- Cuts 50 mm packing film when the user tips a hand-held dispenser, so that the taut tape is drawn on the edge.
- Datum: the line through its two fixing screws, which are 3.9 mm thick and 29.5 mm apart.
- It lies on a flat plastic shelf that ends 8.3 mm in front of this line, and a plastic foot clamps it from above over the same length.
- Behind, two ribs stand 8.4 mm from the line.
- Walls on both sides, 54 mm apart. The tape runs 0.6 mm off their middle.
- Cutting force: about 30 N, spread along the edge.
- Hundreds of cuts a shift, in dust and some damp; replaced with a screwdriver.
- 100,000 a year.

Film tears cleanly once it is pierced at close points, so the edge is a row of teeth. Fourteen at 3.8 mm pitch span 53.2 mm, which covers the tape with at least 1 mm to spare each side and clears the walls by 0.4 mm. Each tooth is 4.4 mm high, with a point of about 47 degrees.

The strip is stainless 420, 0.46 mm thick, hardened to keep its points and resist damp. The points reach 15 mm ahead of the screws and the valleys 10.6, so the whole tooth stands free of the shelf. If all 30 N pushed square on the points, the 6.7 mm overhang would see about 107 MPa.

One stroke of a compound die pierces and blanks it. The flanks are then ground to a 35 degree bevel from below. Plain 4.3 mm holes let the screws pass, and the back edge lies 8 mm behind them, 0.4 mm clear of the ribs.

The part in FreeCAD (millimetres):

```python
"""Blade."""

import FreeCAD as App
import Part
from FreeCAD import Vector
from math import hypot, radians, tan

SCREW_CLEARANCE = 0.4
BLADE_SCREW = (3.9, 13, 7.4, 3.2, 3.1)
SCREW_SPAN = 29.5
BLADE_TIP, TEETH, TOOTH_PITCH, TOOTH_H = 15, 14, 3.8, 4.4
BLADE_T, BLADE_BACK, BEVEL = 0.46, 8, 35


def tooth_line(setback=0):
    return [(setback - BLADE_TIP + TOOTH_H * (1 - k % 2), (TEETH - k) * TOOTH_PITCH / 2) for k in range(2 * TEETH + 1)]


def blade_outline(z, setback=0):
    half = TEETH * TOOTH_PITCH / 2
    points = [*tooth_line(setback), (BLADE_BACK, -half), (BLADE_BACK, half)]
    return Part.makePolygon([Vector(x, y, z) for x, y in points + points[:1]])


setback = BLADE_T / tan(radians(BEVEL)) * hypot(TOOTH_H, TOOTH_PITCH / 2) / (TOOTH_PITCH / 2)  # each flank is bevelled from below
blade = Part.makeLoft([blade_outline(0, setback), blade_outline(BLADE_T)], True, True)
for y in (-SCREW_SPAN / 2, SCREW_SPAN / 2):
    blade = blade.cut(Part.makeCylinder((BLADE_SCREW[0] + SCREW_CLEARANCE) / 2, BLADE_T + 2, Vector(0, y, -1)))

result = blade
Part.show(result)
```
